- First gear of a servo's train, fixed on the motor shaft for life.
- Datum: the motor's front face, z 0, in mm. Shaft Ø1.5, ending at z 4.3, with a knurl of 1.6 over its crests near the end. The motor's boss rises to z 1.0.
- It drives an aluminium wheel 9.0 away: 50 teeth, module 0.3, 20°, shifted inward by 0.4 modules, z 3.1 to 4.0. The ratio is 5 to 1.
- Room round it: Ø4.4, closed at z 4.5.
- 14 mN m at stall; up to 30,000 rpm, reversing all the time.
- Greased. 30,000 a year.

The ratio gives 10 teeth, and so few would be undercut at the root. The teeth are therefore shifted outward by 0.4 modules, as much as the wheel's are shifted inward, which keeps the 9.0 centres. A full addendum would then leave the tips only 0.06 wide; cut back to 0.85 modules they keep 0.14. The pinion ends up 3.75 across.

The tooth force is just 14 / 1.5 = 9.3 N. Brass bears that, hobs easily and lets the steel knurl bite into its 1.5 bore. Between bore and tooth roots 0.5 of metal remains.

The wheel is only 0.9 thick, but the pinion is 2.4 long. The extra length is for grip on the shaft. It ends flush with the shaft at z 4.3, and stays 0.9 off the motor's boss.

The model, in OpenSCAD:

```openscad
// Motor pinion. Here z = 0 is its end toward the motor, which lies 1.9 above the motor's front face.

$fn = 96;
eps = 0.01;

FINE_BREAK = 0.1;
PRESSURE_ANGLE = 20;
BACKLASH = 0.02;  // off each hobbed gear
STUB = 0.85;  // the pinions' tips keep a land of half a module, and each mesh a contact ratio over 1.3

// The pinion's teeth
MODULE = 0.3;
COUNT = 10;
SHIFT = 0.4;
tip_d = MODULE * (COUNT + 2 * (STUB + SHIFT));

MOTOR_PINION_L = 2.4;
MOTOR_PINION_BORE = 1.5;

pitch_r = MODULE * COUNT / 2;
base_r = pitch_r * cos(PRESSURE_ANGLE);
root_r = pitch_r + MODULE * (SHIFT - 1.25);
thickness = MODULE * (PI / 2 + 2 * SHIFT * tan(PRESSURE_ANGLE)) - BACKLASH;

function polar(radius, angle) = radius * [cos(angle), sin(angle)];

function degrees(angle) = angle * 180 / PI;

function involute(angle) = degrees(tan(angle)) - angle;

function half_gap(radius) =
    180 / COUNT - degrees(thickness / (2 * pitch_r))
    - involute(PRESSURE_ANGLE) + involute(acos(min(base_r / radius, 1)));

// Slope at the first of four points, of the cubic through them at parameters t
function end_slope(p, t) =
    let (
        a = (p[1] - p[0]) / (t[1] - t[0]),
        b = (p[2] - p[1]) / (t[2] - t[1]),
        c = (p[3] - p[2]) / (t[3] - t[2]),
        ab = (b - a) / (t[2] - t[0]),
        bc = (c - b) / (t[3] - t[1])
    )
    a + (t[0] - t[1]) * (ab + (t[0] - t[2]) * (bc - ab) / (t[3] - t[0]));

// Smooth cubic spline through five points, spaced by their chords
function spline(p, steps = 8) =
    let (
        h = [for (i = [0:3]) norm(p[i + 1] - p[i])],
        t = [0, h[0], h[0] + h[1], h[0] + h[1] + h[2], h[0] + h[1] + h[2] + h[3]],
        d = [for (i = [0:3]) (p[i + 1] - p[i]) / h[i]],
        first = end_slope([p[0], p[1], p[2], p[3]], [t[0], t[1], t[2], t[3]]),
        last = end_slope([p[4], p[3], p[2], p[1]], [t[4], t[3], t[2], t[1]]),
        // equal curvature on both sides of each inner point
        b1 = 2 * (h[0] + h[1]),
        b2 = 2 * (h[1] + h[2]),
        b3 = 2 * (h[2] + h[3]),
        r1 = 3 * (h[1] * d[0] + h[0] * d[1]) - h[1] * first,
        r2 = 3 * (h[2] * d[1] + h[1] * d[2]),
        r3 = 3 * (h[3] * d[2] + h[2] * d[3]) - h[2] * last,
        middle = (r2 - r1 * h[2] / b1 - r3 * h[1] / b3)
            / (b2 - h[2] * h[0] / b1 - h[1] * h[3] / b3),
        m = [first, (r1 - h[0] * middle) / b1, middle, (r3 - h[3] * middle) / b3, last]
    )
    [
        for (i = [0:3], k = [0:steps - 1])
            let (u = k / steps, v = 1 - u)
            v * v * (1 + 2 * u) * p[i] + u * u * (3 - 2 * u) * p[i + 1]
                + h[i] * u * v * (v * m[i] - u * m[i + 1]),
        p[4]
    ];

// What the hob takes from a blank: involute flanks and round roots, with a tooth on +x.
module tooth_gaps() {
    radii = [for (rise = [0.25, 0.7, 1.2, 1.8, 2.3]) root_r + MODULE * rise];
    left = spline([for (r = radii) polar(r, half_gap(r))]);
    right = [for (i = [len(left) - 1:-1:0]) [left[i].x, -left[i].y]];

    depth = left[0].x - root_r;
    arc_r = (depth * depth + left[0].y * left[0].y) / (2 * depth);
    arc_angle = atan2(left[0].y, arc_r - depth);
    arc_steps = 24;
    root = [
        for (i = [1:arc_steps - 1])
            [root_r + arc_r, 0] + polar(arc_r, 180 + arc_angle * (1 - 2 * i / arc_steps))
    ];

    for (i = [0:COUNT - 1])
        rotate((i + 0.5) * 360 / COUNT)
            polygon(concat(left, [[radii[4] + MODULE, 0]], right, root));
}

// (radius, height) corners of a plain blank with broken edges.
function ring_profile(bore, outer, length, edge) =
    let (inner = bore / 2, radius = outer / 2)
    [
        [inner + edge, 0], [radius - edge, 0], [radius, edge],
        [radius, length - edge], [radius - edge, length],
        [inner + edge, length], [inner, length - edge], [inner, edge]
    ];

difference() {
    rotate_extrude()
        polygon(ring_profile(MOTOR_PINION_BORE, tip_d, MOTOR_PINION_L, FINE_BREAK));
    translate([0, 0, -eps])
        linear_extrude(MOTOR_PINION_L + 2 * eps)
            tooth_gaps();
}
```
